The rear of an open freezer rack needs a piece that joins its three decks, keeps the frame square and stops two drawers. Take the decks' rear ends as datum for depth and the freezer shelf for height. The decks have 0.8 mm stainless flanges with outer faces 136.4 mm apart, at heights of 0 to 14, 79.1 to 93.1 and 145 to 159 mm, and the piece is welded to them. The drawers' flat rear walls come level with the datum, and may go 1 mm farther before they must stop. A full drawer of 1.9 kg can arrive at 0.6 m/s. There are 10 mm of room behind the datum and 2 mm beside the flanges. Yearly need is 1,000, for use from −86 °C to a 121 °C autoclave.

Two loose uprights would join the decks but let them lean sideways. A full panel between the uprights takes that load in shear, so I make all three from one sheet of 0.8 mm stainless 304: a panel with a 15 mm flange on each side.

The flanges lie outside the decks' flanges and overlap them by 13.4 mm. Each overlap has two spot welds, set apart in depth and height, with their middle 8.5 mm from the panel's rear face; that leaves an electrode room beside the corner. The bends have an inside radius of 0.8 mm and begin just where the decks end, so the decks don't ride up on them. The panel's face is then 0.8 mm behind the datum and stops the drawers within their 1 mm.

At 155 mm high, it stays 2 mm off the shelf. A laser cuts the outline and a brake makes the two bends.

The model, in CadQuery:

```python
"""Back. Braces the frame and stops the drawers; its flanges are the rear posts.

Origin: middle of the panel's rear face, 1.6 mm behind the decks' rear ends and 79.5 mm above the shelf; +Y points to the rear, +Z up.
"""

import cadquery as cq

T = 0.8  # gauge of this piece and of the decks
CORNER = 2
SPOT_D, SPOT_DEPTH = 2, 0.1  # dent that a spot weld leaves; the laser marks its place
WIDTH = 138
HEIGHT = 159
LEVELS = 2
LEVEL = (HEIGHT - T) / LEVELS
BACK_H, BACK_FLANGE = 155, 15
LAP = 8  # from the outer face of a deck's web to the middle of its welds
LAPS = [z - HEIGHT / 2 for z in (LAP, LEVEL + LAP, HEIGHT - LAP)]  # from half height
BACK_SPOTS = 5
SPOT_DROP = 4
BACK_LAP = 8.5  # from the back to the middle of its welds; an electrode of 10 clears the corner


def lap_spots(y, pitch):
    """The welds of a flange to the three decks."""
    return [(y + way * pitch / 2, z - way * SPOT_DROP / 2) for z in LAPS for way in (-1, 1)]


inside = (
    cq.Workplane("XY", origin=(0, -BACK_FLANGE, 0))
    .box(WIDTH - 2 * T, BACK_FLANGE - T, BACK_H, centered=(True, False, True))
    .edges("|Z and >Y")
    .fillet(T)
)
back = (
    cq.Workplane("XY", origin=(0, -BACK_FLANGE, 0))
    .box(WIDTH, BACK_FLANGE, BACK_H, centered=(True, False, True))
    .edges("|Z and >Y")
    .fillet(2 * T)
    .cut(inside)
    .edges("|X and <Y")
    .fillet(CORNER)
)
for side in (-1, 1):
    spots = (
        cq.Workplane("YZ", origin=(side * WIDTH / 2, 0, 0))
        .pushPoints(lap_spots(-BACK_LAP, BACK_SPOTS))
        .circle(SPOT_D / 2)
        .extrude(SPOT_DEPTH, both=True)
    )
    back = back.cut(spots)

result = back
```
